Needed 600 times a year, this is the upright of a gold-coloured candelabrum: a stem with three arms a side that carries seven candle cups in one row, ornamented with bark, leaves and tribal signs, and weighs at most 1.2 kg. Measured from the centre of its foot, the cups sit on level faces 413 mm up at x = 0, ±55.5, ±111 and ±166.5 mm, each with a 16 mm neck and an M6 stud entering 10 mm; below, the foot stands on a flat seat 86 x 54 mm, held by an M8 stud entering 18 mm and located by two 4 mm dowels entering 7 mm at x = ±15 mm. Indoors, it must take 30 N pressed down on an end cup without bending, and the 0.8 kg base hangs from it when it is carried by the stem.

Everything lies in one plane, so stem and arms can be one sand casting in A356, parted on the mid-plane with 5 degrees of draft each way. No core is needed, and the ornament comes with the metal.

The arms are 22 x 9 mm with a sunken, grained field, which leaves a section modulus of about 600 mm³. An end cup's 30 N acts 151 mm out from the stem's edge, giving 7.6 MPa; as-cast A356 yields at about 80.

Foot, stepped collar and the seven plates are all 17 mm thick, the thickest places, so the casting lies level for machining. Tips and foot carry 3 mm of stock and are faced together, which puts the cups at one height. Each M6 hole is tapped 14 mm deep, of which 3 mm is tap lead, and the capital's neck keeps 2 mm of wall round it. The lowest panel of the stem is 14 mm thick to house the M8 thread.

The model, in build123d:

```python
"""Body. It is drawn lying on its back: the origin is the centre of the foot's underside, y is the height above it, z points to the front."""

from math import radians, sin, tan
from random import Random
from build123d import *

PITCH = 55.5
TIPS = [k * PITCH for k in range(-3, 4)]
BODY_H = 413
DRAFT, STOCK = 5, 3  # the casting has stock on its tips and its foot
ARM_W, ARM_T = 22, 9
STEM_W, HEAD_W = 30, 28
SHAFT_W, SHAFT_T = 33, 14  # the panel with the sprig
BORDER, SUNK = 3, 1  # raised edge, and depth of the field inside it
FIELD = ARM_T / 2 - SUNK
ROOT_ANGLE, CROTCH_R = 32, 2
ARMS = [(304, 31, 50, 20, 21, 22), (254.5, 40, 80, 14, 32, 36), (202.5, 53, 160, 15, 47, 40)]
FOOT_W, FOOT_T, FOOT_H = 42, 17, 12.5
STEP_Y, BAND_Y, COLLAR_Y, PLATE_Y = 106, 163, 354, 382
ARM_TOP = PLATE_Y + 3
COLLAR_W, COLLAR_T, COLLAR_H, EDGE_R = 28, 13, 4.5, 1
PLATE_W, PLATE_T, PLATE_H = 27, FOOT_T, 4.5  # foot, step and plates are equally thick: the casting lies level on them
CENTRE_EXTRA = 8  # the middle branch's collar and plate are this much wider
LOW_COLLARS = [(2 * PITCH, 327.5), (3 * PITCH, 307)]
STEM_COLLARS = [  # y, width, thickness, height
    (-STOCK, FOOT_W, FOOT_T, FOOT_H + STOCK),
    (STEP_Y, 42, FOOT_T, 5),
    (STEP_Y + 4, 41, 15, 7),
    (BAND_Y, 37, 14, 14),
]
CAPITAL = [(385.5, 25, 15.5), (389, 18.5, 13), (393, 14.5, 11.5), (400, 13, 11)]  # y, width, thickness; the neck has a wall of 2 round the tapped hole
KNOB = [(399, 15, 12.5), (400.5, 20, 15), (BODY_H + STOCK, 14, 12)]
CENTRE_SWELL = 1.25  # the middle capital against the others
FACET = 15  # lean of the sides of capitals and knobs
FLUTES, FLUTE_W, FLUTE_DEPTH = 5, 1.7, 0.5
BOSS_D, BOSS_H = 10, 3.5
ARM_BOSSES = [(14, 46, 75), (14, 41, 81, 119, 162), (14, 52, 103, 151, 200, 247)]  # along each arm from its top
STEM_BOSSES = [PLATE_Y - 11, 140]
GRAIN_PITCH, GRAIN_L, GRAIN_W, GRAIN_DEPTH, GRAIN_SWAY = 2.2, 22, 1.8, 0.5, 0.4  # bark, deep enough to cast in sand and outlast buffing
RELIEF_H, RELIEF_DRAFT, ROOTED = 1, 20, 0.6  # relief starts ROOTED under the field, below the grain
EMBLEMS = {  # height on the stem: outline of a worn figure
    332: [(-7, 0), (-4, 0), (-4, 5), (-2, 5), (-2, 0), (2, 0), (2, 5), (4, 5), (4, 0), (7, 0), (7, 18), (5, 20), (3, 18), (3, 11), (0, 13), (-3, 11), (-3, 18), (-5, 20), (-7, 18)],  # gate
    299: [(-4, 0), (4, 0), (2, 4), (2, 11), (6, 14), (7, 18), (3, 23), (-2, 22), (-4, 19), (-7, 19), (-7, 13), (-1, 12)],  # tree
    269: [(-5, 1), (-3, 1), (-1, 9), (3, 9), (4, 0), (6, 0), (6, 9), (4, 14), (8, 15), (8, 17), (3, 18), (0, 22), (-5, 24), (-8, 21), (-3, 18), (-4, 15), (-8, 14), (-7, 12), (-3, 12)],  # hind
    245: [(-5, 0), (4, 1), (7, 7), (7, 20), (4, 18), (4, 7), (1, 7), (1, 13), (-1, 17), (-3, 14), (-2, 7), (-5, 7), (-4, 14), (-7, 17), (-9, 13), (-7, 11)],  # ship
    212: [(-7, 0), (-4, 0), (-3, 7), (1, 7), (2, 0), (5, 0), (5, 7), (8, 11), (5, 15), (-3, 14), (-3, 19), (2, 22), (1, 25), (-7, 22), (-9, 13), (-7, 9)],  # ox
    187: [(-6, 1), (-3, 1), (-2, 6), (2, 5), (2, 0), (5, 0), (7, 9), (3, 13), (-2, 15), (-4, 18), (-10, 20), (-9, 14), (-6, 10)],  # wolf
}
LEAVES = [(48, 43, 10, 2), (47, 25, 7, 29), (47, 25, 7, -29), (28, 23, 7, 32), (28, 23, 7, -32)]  # y of the root, length, width, lean
STALK = [(-2, 10), (2.5, 10), (1.5, 21), (2, 30), (1.2, 52), (-1.2, 52), (-1.8, 30), (-1, 23)]
VEIN_W, VEIN_DEPTH = 1.6, 0.5
CUP_THREAD = (6, 1, 5, 14, 16)
STEM_THREAD = (8, 1.25, 6.8, 24, 27)
DRILL_POINT = 118
DOWELS = (-15, 15)  # two pins beside the stud keep the arms square to the base
DOWEL_DRILL = 3.8
DOWEL_REAM = 3.98
DOWEL_DEPTH = 9
OVERCUT = 1.25  # the flanks of a groove run on past the surface
STANDING = (Align.CENTER, Align.MIN)


def groove(keel, width, depth, out=Vector(0, 0, 1), across=None):
    """A V-groove whose bottom runs through the points of keel; it opens toward out."""
    flanks = [(out * depth + a * width / 2, out * depth - a * width / 2) for a in across or [Vector(1, 0, 0)] * len(keel)]
    return Solid.make_loft([Wire.make_polygon([p, p + a * OVERCUT, p + b * OVERCUT]) for p, (a, b) in zip(keel, flanks)])


def blind_hole(d, drill, length, depth):
    """From the origin down: drilled to depth, then tapped or reamed to d over length."""
    point = drill / 2 / tan(radians(DRILL_POINT / 2))
    with BuildPart() as hole:
        with BuildSketch(Plane.XZ):
            Polygon((0, 0), (0, -depth - point), (drill / 2, -depth), (drill / 2, -length), (d / 2, -length), (d / 2, 0), align=None)
        revolve(axis=Axis.Z)
    return hole.part


def tapped_hole(d, pitch, drill, length, depth):
    return blind_hole(d, drill, length, depth)


def arm_path(k, swept=False):
    """Centre line of arm k (0 is the inner one), from its top down to the stem's axis; swept, it turns down the stem round the armpit."""
    root, bend_x, bend_r, slope, knee_r, armpit_r = ARMS[k]
    x, bend_y = (k + 1) * PITCH, root + bend_x * tan(radians(ROOT_ANGLE))
    knee_y = bend_y + (x - bend_x) * tan(radians(slope))
    points, radii = [(x, ARM_TOP), (x, knee_y), (bend_x, bend_y), (0, root)], [knee_r, bend_r]
    if swept:
        down_x = (STEM_W - ARM_W) / 2
        points[-1:] = [(down_x, root + down_x * tan(radians(ROOT_ANGLE))), (down_x, root - armpit_r)]
        radii.append(armpit_r + ARM_W / 2)
    with BuildLine() as path:
        FilletPolyline(*points, radius=radii)
    return path.wire()


def tree(paths, inset=0):
    """Outline of the stem and the six arms, or of the field inside their borders; the tops run on past the plates."""
    arm, stem, head = (width / 2 - inset for width in (ARM_W, STEM_W, HEAD_W))
    with BuildSketch() as outline:
        for path in paths:
            make_face(path.offset_2d(arm).edges())
        Polygon((0, STEP_Y + 2 + inset), (stem, STEP_Y + 2 + inset), (stem, COLLAR_Y + 1), (head, COLLAR_Y + COLLAR_H - 1),
                (head, ARM_TOP), (0, ARM_TOP), align=None)
        split(bisect_by=Plane.YZ)
        for root, *_, armpit_r in ARMS:
            meet = root + stem * tan(radians(ROOT_ANGLE))
            for y, radius in ((meet - arm, armpit_r), (meet + arm, CROTCH_R)):
                fillet(outline.vertices().sort_by_distance((stem, y, 0))[0], radius + inset)
        mirror(about=Plane.YZ)
    return outline.sketch


def slab(outline, z, height, angle):
    """The outline extruded from z, with draft on its sides."""
    with BuildPart() as block:
        extrude(Pos(0, 0, z) * outline, height)
        draft(block.faces() - block.faces().filter_by(Plane.XY), Plane.XY.offset(z), angle)
    return block.part


def bark(path, width, level, dice, clear=0):
    """Short wavy grooves along path, over a field of that width; they end where they come within clear of the stem's axis."""
    lanes, cuts = int((width - 1) / GRAIN_PITCH), []
    stations = [(k / 200, path @ (k / 200), (path % (k / 200)).cross(Vector(0, 0, 1))) for k in range(201)]
    for lane in range(lanes):
        aside = (lane - (lanes - 1) / 2) * GRAIN_PITCH
        last = max(t for t, point, way in stations if abs((point + way * aside).X) >= clear)
        strokes = round(last * path.length / GRAIN_L)
        breaks = [0, *(last * (k + lane % 2 / 2 - dice.uniform(0.1, 0.4)) / strokes for k in range(1, strokes)), last]
        for start, end in zip(breaks, breaks[1:]):
            keel, across = [], []
            for i, sink in enumerate((-0.2, 0.7, 1, 1, 1, 0.7, -0.2)):
                t = start + (end - start) * (i + 0.1) / 6.2
                sway = GRAIN_SWAY * sin(t * path.length / 2.5 + 0.8 * lane)
                across.append((path % t).cross(Vector(0, 0, 1)))
                keel.append(path @ t + across[-1] * (aside + sway) + Vector(0, 0, level - sink * GRAIN_DEPTH))
            cuts.append(groove(keel, GRAIN_W, GRAIN_DEPTH, across=across))
    return cuts


def collar(width, thickness, height):
    """Front half of a collar or plate."""
    with BuildPart() as block:
        with BuildSketch():
            Rectangle(width, height, align=STANDING)
        extrude(amount=thickness / 2, taper=DRAFT)
        fillet(block.edges().filter_by(lambda e: e.center().Z > 0.1), EDGE_R)
    return block.part


def finial(swell):
    """Front half of a fluted capital with its faceted knob."""
    with BuildPart() as head:
        for y, width, thickness in CAPITAL:
            with BuildSketch(Plane.XZ.offset(-y)):
                Trapezoid(width * swell, thickness / 2, 90 - FACET, align=STANDING)
        loft()
        for k in range(FLUTES):
            keel = [Vector((k - FLUTES // 2) * w * swell / (FLUTES + 2), y, t / 2 - FLUTE_DEPTH) for y, w, t in CAPITAL]
            add(groove([keel[0] * 1.2 - keel[1] * 0.2, *keel[1:-1], keel[-1] + Vector(0, 1, 0)], FLUTE_W, FLUTE_DEPTH), mode=Mode.SUBTRACT)
        for y, width, thickness in KNOB:
            with BuildSketch(Plane.XZ.offset(-y)):
                Trapezoid(width * (1 + swell) / 2, thickness / 2, 90 - FACET, align=STANDING)
        loft(ruled=True)
        split(bisect_by=Plane((0, BODY_H + STOCK - 0.1, 0), z_dir=(0, -1, -tan(radians(DRAFT)))))
    return head.part


def leaf(length, width):
    with BuildPart() as blade:
        with BuildSketch(Plane.XY.offset(-ROOTED)):
            with BuildLine():
                for side in (1, -1):
                    ThreePointArc((0, 0), (side * width / 2, length / 2), (0, length))
            make_face()
        extrude(amount=ROOTED + RELIEF_H, taper=RELIEF_DRAFT)
        vein = [Vector(0, length * t, RELIEF_H - VEIN_DEPTH * sink) for t, sink in ((0.2, -0.1), (0.5, 1), (0.85, -0.1))]
        add(groove(vein, VEIN_W, VEIN_DEPTH), mode=Mode.SUBTRACT)
    return blade.part


def ornaments(paths):
    """All that stands out of the front: collars, plates, capitals, bosses, emblems and the sprig."""
    collars = [(0, *row) for row in STEM_COLLARS]
    collars += [(side * x, y, COLLAR_W, COLLAR_T, COLLAR_H) for x, y in LOW_COLLARS for side in (1, -1)]
    for x in TIPS:
        extra = 0 if x else CENTRE_EXTRA
        collars += [(x, COLLAR_Y, COLLAR_W + extra, COLLAR_T, COLLAR_H), (x, PLATE_Y, PLATE_W + extra, PLATE_T, PLATE_H)]
    bosses = [(0, y) for y in STEM_BOSSES]
    for path, distances in zip(paths, ARM_BOSSES):
        bosses += [arm @ (s / arm.length) for arm in (path, path.mirror(Plane.YZ)) for s in distances]
    dome_r = (BOSS_D**2 / 4 + BOSS_H**2) / (2 * BOSS_H)
    with BuildPart() as relief:
        add([Pos(x, y) * collar(*sizes) for x, y, *sizes in collars])
        add([Pos(x, 0) * finial(1 if x else CENTRE_SWELL) for x in TIPS])
        with Locations((0, 0, FIELD + BOSS_H - dome_r)), Locations(*bosses):
            Sphere(dome_r, arc_size1=0, align=None)
        with BuildSketch(Plane.XY.offset(FIELD - ROOTED)):
            for y, points in EMBLEMS.items():
                with Locations((0, y)):
                    Polygon(*points, align=None)
        extrude(amount=ROOTED + RELIEF_H, taper=RELIEF_DRAFT)
        with BuildSketch(Plane.XY.offset(SHAFT_T / 2 - ROOTED)):
            Polygon(*STALK, align=None)
        extrude(amount=ROOTED + RELIEF_H, taper=RELIEF_DRAFT)
        add([Location((0, y, SHAFT_T / 2), (0, 0, lean)) * Pos(0, 1) * leaf(length, width) for y, length, width, lean in LEAVES])
    return relief.part


def body_casting():
    """The body as it leaves the sand, with stock on its tips and its foot."""
    paths, dice = [arm_path(k) for k in range(len(ARMS))], Random(7)
    with BuildPart() as frame:
        add(slab(tree(paths), 0, ARM_T / 2, DRAFT))
        add(slab(tree(paths, BORDER), ARM_T / 2, -SUNK, -RELIEF_DRAFT), mode=Mode.SUBTRACT)
        split(bisect_by=Plane.XZ.offset(-PLATE_Y - PLATE_H / 2))
        with BuildSketch():
            with Locations((0, FOOT_H / 2)):
                Rectangle(SHAFT_W, STEP_Y - FOOT_H / 4, align=STANDING)
        extrude(amount=SHAFT_T / 2, taper=DRAFT)
    grain = bark(Edge.make_line((0, STEP_Y + 8), (0, PLATE_Y + 1)), HEAD_W - 2 * BORDER, FIELD, dice)
    grain += bark(Edge.make_line((0, FOOT_H - 2), (0, STEP_Y + 2)), SHAFT_W - BORDER, SHAFT_T / 2, dice)
    for path in (arm_path(k, swept=True) for k in range(len(ARMS))):
        for arm in (path, path.mirror(Plane.YZ)):
            grain += bark(arm.trim(2 / arm.length, 1), ARM_W - 2 * BORDER, FIELD, dice, clear=STEM_W / 2 - BORDER)
    relief = ornaments(paths)
    with BuildPart() as casting:
        add([frame.part.cut(Compound(grain)), relief])
        mirror(about=Plane.XY)  # the back repeats the front
    return casting.part


with BuildPart() as machined:  # what facing, drilling and tapping take off
    with Locations((0, -STOCK), (0, BODY_H + STOCK)):
        Box(len(TIPS) * PITCH, 2 * STOCK, 2 * FOOT_T)
    add([Location((x, BODY_H, 0), (-90, 0, 0)) * tapped_hole(*CUP_THREAD) for x in TIPS])
    add(Rot(90, 0, 0) * tapped_hole(*STEM_THREAD))
    add([Location((x, 0, 0), (90, 0, 0)) * blind_hole(DOWEL_REAM, DOWEL_DRILL, DOWEL_DEPTH - 0.5, DOWEL_DEPTH) for x in DOWELS])
casting = body_casting()
with BuildPart() as body:
    add(casting - machined.part)

result = body.part
```
